Front end piece of a 19 kg servo motor: it bolts the motor to a machine and holds the front bearing. Depths run rearward from the mounting face; angles are seen from behind.

- Machine: 180 mm square face, four M12 bolts on a 200 circle at 45°, spigot 114.3 h7 x 3.2.
- Frame: joint at depth 18; bore 166 H7, 7.5 deep, sealed by a 160 x 2 O-ring; M10 threads on a 181 circle at 30°, 120°, 210° and 300°. No screw head may stand proud.
- Bearing: 85 x 19, front face at 13; 2,091 N radial, 610 N axial.
- Bearing retainer: rim 107.4 across, underside at 8, which must not touch; four M5 screws on a 95 circle at 45°, reaching depth 19.4.
- Winding and rotor behind: stay within depth 36 inside diameter 96, 28 out to 110, 23 out to 157, 25.5 beyond.
- Torque 47 N m. 4,000 a year.

At 4,000 a year a die casting in A380 pays. It gives the cored back, and turning gives the fits. Spigot, retainer room and bearing bore are turned from the front, the register from the back.

The bearing stops against a 3 mm lip with a 76 mm hole, in a hub with about 5 mm of wall. The retainer's seat lies at 8.3, so 0.3 mm stays open under its rim and the screws clamp the bearing.

The front wall is 6 mm thick, or 5.2 behind a shallow ring recess in the face, with eight ribs, 4 mm at the root, between hub and register. Pockets in the joint face leave bosses round the bolt holes, which keeps the casting's walls even.

The M10 heads are 10 high, so they sit in counterbores 10.5 deep, with 7.5 mm of metal below. The register is 165.98 across; its groove floor of 163 stretches the O-ring by 2% and squeezes it by a quarter. A web closes the centre of the casting for the sprue and is turned out.

CAD program (build123d, mm):

```python
"""Flange."""

import functools
import math
from build123d import *

STOCK = 0.5  # on cast faces that are machined
DRAFT = 1
CORE_DRAFT = 2.5
WEB = 2  # skin that closes a cored hole until it is cut
LEAD_IN = 0.5
EDGE_BREAK = 0.4  # on cut edges that a hand meets
TAP_DRILL = {2: 1.6, 2.5: 2.05, 3: 2.5, 4: 3.3, 5: 4.2, 10: 8.5, 12: 10.2}
CLEAR = {2: 2.2, 2.5: 2.7, 3: 3.4, 4: 4.5, 5: 5.5, 10: 11}
POINT = 140  # carbide drills


def polar(radius, angle):
    return radius * math.cos(math.radians(angle)), radius * math.sin(math.radians(angle))


def ring_of(circle, count, start=0):
    return [polar(circle / 2, start + 360 / count * k) for k in range(count)]


FLANGE, FLANGE_T, FLANGE_CORNERS, FLANGE_R = 180, 18, 230, 20
MOUNT_HOLE, MOUNT_HOLES = 13.5, ring_of(200, 4, 45)
SPIGOT, SPIGOT_H = 114.29, 3.2
RELIEF_IN, RELIEF_OUT, RELIEF_DEEP = 122, 155, 0.8
BOLT_HOLES = ring_of(181, 4, 30)  # M10, flange and rear housing to frame
BOLT_SINK = 17.5
BOLT_SINK_DEEP = 10.5
FLANGE_WALL, FLANGE_RIB, FLANGE_RIB_AT = 6, 4, 20
RIM, POCKETS_FROM, CORE_R, MOUNT_BOSS, BOLT_BOSS = 3, 167.6, 1.2, 21, 23.5  # what stays round the pockets in the joint faces
REGISTER, REGISTER_PLAY, REGISTER_H, REGISTER_IN = 166, 0.02, 7, 159  # H7/h7: they hold the two bearings in line
O_FLOOR = 163
O_GROOVE = 2.65
O_LAND = 2.2
FRONT_BEARING, FRONT_BEARING_AT = (45, 85, 19, 57.6, 74), 13  # 6209
FRONT_LIP_AT, FRONT_LIP, FRONT_LIP_T = FRONT_BEARING_AT + FRONT_BEARING[2], 76, 3
RETAINER_AT = -2
RETAINER_T = 10
RETAINER_ROOM = 108
CLAMP_GAP = 0.3  # under its rim, so that the screws (1.5 N m) clamp the bearing's outer ring
RETAINER_SEAT_AT = RETAINER_AT + RETAINER_T + CLAMP_GAP
RETAINER_SCREWS = ring_of(95, 4, 45)
RETAINER_THREAD = (5, 12.5, 14.5)  # size, depth of thread, depth of drill


def outline(points):
    """A closed sketch through (x, y) or (x, y, corner radius)."""
    with BuildSketch() as sketch:
        Polygon(*[p[:2] for p in points], align=None)
        for x, y, radius in (p for p in points if len(p) == 3):
            fillet(sketch.vertices().sort_by_distance((x, y, 0))[0], radius)
    return sketch.sketch


def section(points):
    """The sketch of a turned shape, through (diameter, z) or (diameter, z, corner radius)."""
    return Plane.XZ * outline([(p[0] / 2, *p[1:]) for p in points])


def level(z, sketch):
    return Pos(0, 0, z) * sketch


def narrower(length, draft):
    """What a diameter loses over a drafted length."""
    return 2 * length * math.tan(math.radians(draft))


def drilled(d, deep):
    """A blind hole from z = 0 toward +z, with the drill's point."""
    with BuildPart() as hole:
        revolve(section([(0, 0), (d, 0), (d, deep), (0, deep + d / 2 / math.tan(math.radians(POINT / 2)))]), Axis.Z)
    return hole.part


def tapped(size, thread, drill):
    with BuildPart() as hole:
        add(drilled(TAP_DRILL[size], drill))
        Cylinder(size / 2, thread, align=RISING)
    return hole.part


def pin(d, deep, draft=CORE_DRAFT):
    """A tapered core pin or boss from z = 0 toward +z."""
    with BuildPart() as cone:
        Cone(d / 2, (d - narrower(deep, draft)) / 2, deep, align=RISING)
    return cone.part


def up(points, z):
    return [Location((x, y, z)) for x, y in points]


def down(points, z):
    return [Location((x, y, z), (180, 0, 0)) for x, y in points]


def register(face, way):
    """The outside of a register from its tip to its face, with its lead-in."""
    d = REGISTER - REGISTER_PLAY
    return [(d - 0.6, face + way * REGISTER_H), (d, face + way * (REGISTER_H - LEAD_IN)), (d, face)]


def o_groove(face, way):
    return [(d, face + way * z) for d, z in ((REGISTER + 1, O_LAND), (O_FLOOR, O_LAND), (O_FLOOR, O_LAND + O_GROOVE), (REGISTER + 1, O_LAND + O_GROOVE))]


RISING = (Align.CENTER, Align.CENTER, Align.MIN)
SWING = 244  # clears the corners of the flange
FLANGE_SPIGOT = [(SPIGOT - 1, -SPIGOT_H), (SPIGOT, LEAD_IN - SPIGOT_H), (SPIGOT, 0)]
FLANGE_BORE = [(RETAINER_ROOM + 0.6, -SPIGOT_H), (RETAINER_ROOM, 0.3 - SPIGOT_H), (RETAINER_ROOM, RETAINER_SEAT_AT), (FRONT_BEARING[1] + 1, RETAINER_SEAT_AT),
               (FRONT_BEARING[1], RETAINER_SEAT_AT + LEAD_IN), (FRONT_BEARING[1], FRONT_LIP_AT), (FRONT_LIP, FRONT_LIP_AT), (FRONT_LIP, FRONT_LIP_AT + FRONT_LIP_T + 1)]


def flange_plan():
    """The outline at the die's parting, behind the back face; it narrows toward the front."""
    with BuildSketch() as square:
        Rectangle(FLANGE, FLANGE)
        Circle(FLANGE_CORNERS / 2, mode=Mode.INTERSECT)
        fillet(square.vertices(), FLANGE_R)
    return square.sketch


def flange_rim(z, more=0):
    """The outline of the machined face at depth z, inside its edge break; more: an offset outward."""
    return flange_plan().wire().offset_2d(more - EDGE_BREAK - narrower(FLANGE_T + STOCK - z, DRAFT) / 2)


@functools.cache
def flange_casting():
    back, tip, hub_end = FLANGE_T + STOCK, FLANGE_T + REGISTER_H + STOCK, FRONT_LIP_AT + FRONT_LIP_T
    shelf = RETAINER_SEAT_AT + 4.5
    with BuildPart() as casting:
        with BuildSketch(Plane.XY.offset(back)):
            add(flange_plan())
        extrude(amount=-(back + STOCK), taper=DRAFT)
        revolve(section([(0, 0), (0, -SPIGOT_H - STOCK), (SPIGOT + 0.8, -SPIGOT_H - STOCK), (SPIGOT + 1.2, 0)]), Axis.Z)
        revolve(section([(0, FLANGE_T), (REGISTER + 1.2, FLANGE_T), (REGISTER + 0.8, tip), (0, tip)]), Axis.Z)
        # the back is cored round the bearing hub, and ribbed
        revolve(section([(95.6, tip + 1), (96.6, shelf, 1.5), (116, shelf, 1.5), (116.6, FLANGE_WALL, 1.5), (REGISTER_IN - 1.6, FLANGE_WALL, 2), (REGISTER_IN, tip + 1)]), Axis.Z, mode=Mode.SUBTRACT)
        revolve(section([(0, tip), (95.68, tip), (94.9, hub_end, 1), (0, hub_end)]), Axis.Z)
        with BuildSketch(Plane.XY.offset(FLANGE_WALL - 1)):
            with PolarLocations(63, 8):
                Rectangle(36, FLANGE_RIB)
        extrude(amount=FLANGE_RIB_AT - FLANGE_WALL + 1, taper=2)
        with Locations(*up(RETAINER_SCREWS, shelf - 1)):
            add(pin(11, 13))
        with BuildSketch(Plane.XY.offset(FLANGE_WALL)):
            add(flange_plan())
            offset(amount=-RIM - CORE_R)
            Circle(POCKETS_FROM / 2 + CORE_R, mode=Mode.SUBTRACT)
            for holes, boss in ((MOUNT_HOLES, MOUNT_BOSS), (BOLT_HOLES, BOLT_BOSS)):
                with Locations(*holes):
                    Circle(boss / 2 + CORE_R, mode=Mode.SUBTRACT)
            with PolarLocations(0, 2, 45, 180):
                Rectangle(FLANGE_CORNERS, FLANGE_RIB + 2 * CORE_R, mode=Mode.SUBTRACT)
            offset(amount=CORE_R - narrower(back - FLANGE_WALL, 2) / 2)
        extrude(amount=back - FLANGE_WALL, taper=-2, mode=Mode.SUBTRACT)
        # the front: relief ring, the retainer's room and the bearing bore, shut by the web that takes the sprue
        revolve(section([(RELIEF_IN - 1, -1), (RELIEF_IN + 0.6, RELIEF_DEEP), (RELIEF_OUT - 0.6, RELIEF_DEEP), (RELIEF_OUT + 1, -1)]), Axis.Z, mode=Mode.SUBTRACT)
        revolve(section([(0, -5), (RETAINER_ROOM - 0.6, -5), (RETAINER_ROOM - 1.4, RETAINER_SEAT_AT - STOCK, 1), (FRONT_BEARING[1] - 0.6, RETAINER_SEAT_AT - STOCK),
                         (FRONT_BEARING[1] - 1.8, FRONT_LIP_AT - STOCK, 1), (0, FRONT_LIP_AT - STOCK)]), Axis.Z, mode=Mode.SUBTRACT)
        with Locations(*up(RETAINER_SCREWS, RETAINER_SEAT_AT - STOCK)):
            add(pin(TAP_DRILL[5] - 0.2, RETAINER_THREAD[1]), mode=Mode.SUBTRACT)
        with Locations(*up(MOUNT_HOLES, -STOCK)):
            add(pin(MOUNT_HOLE - 0.8, (back + STOCK - WEB) / 2), mode=Mode.SUBTRACT)
        with Locations(*down(MOUNT_HOLES, back)):
            add(pin(MOUNT_HOLE - 0.8, (back + STOCK - WEB) / 2), mode=Mode.SUBTRACT)
        with Locations(*up(BOLT_HOLES, -STOCK)):
            add(pin(BOLT_SINK - 0.8, BOLT_SINK_DEEP), mode=Mode.SUBTRACT)
        with Locations(*down(BOLT_HOLES, back)):
            add(pin(CLEAR[10] - 0.8, back - BOLT_SINK_DEEP + STOCK - WEB), mode=Mode.SUBTRACT)
    return casting.part


tip = FLANGE_T + REGISTER_H
with BuildPart() as flange:
    add(flange_casting())
    revolve(section([(SWING, -6), (SWING, 0), *FLANGE_SPIGOT[::-1], *FLANGE_BORE, (0, FLANGE_BORE[-1][1]), (0, -6)]), Axis.Z, mode=Mode.SUBTRACT)
    revolve(section([(REGISTER_IN - 2, tip), *register(FLANGE_T, 1), (SWING, FLANGE_T), (SWING, tip + 2), (REGISTER_IN - 2, tip + 2)]), Axis.Z, mode=Mode.SUBTRACT)
    revolve(section(o_groove(FLANGE_T, 1)), Axis.Z, mode=Mode.SUBTRACT)
    with Locations(*down(MOUNT_HOLES, 0)):
        Hole(MOUNT_HOLE / 2)
    with Locations(*down(BOLT_HOLES, 0)):
        CounterBoreHole(CLEAR[10] / 2, BOLT_SINK / 2, BOLT_SINK_DEEP, FLANGE_T)
    with Locations(*up(RETAINER_SCREWS, RETAINER_SEAT_AT)):
        add(tapped(*RETAINER_THREAD), mode=Mode.SUBTRACT)
    for z, inward in ((0, 1), (FLANGE_T, -1)):  # the rim's two edges are broken at 45 degrees
        with BuildPart(mode=Mode.SUBTRACT):
            extrude(level(z, Face(Wire.make_circle(SWING / 2))), 1, dir=(0, 0, inward))
            extrude(level(z + inward, Face(flange_rim(z, 1))), 1, dir=(0, 0, -inward), taper=45, mode=Mode.SUBTRACT)
    for holes, d in ((MOUNT_HOLES, MOUNT_HOLE), (BOLT_HOLES, BOLT_SINK)):
        with Locations(*holes):
            add(pin(d + 2 * EDGE_BREAK, 2 * EDGE_BREAK, 45), mode=Mode.SUBTRACT)

result = flange.part
```
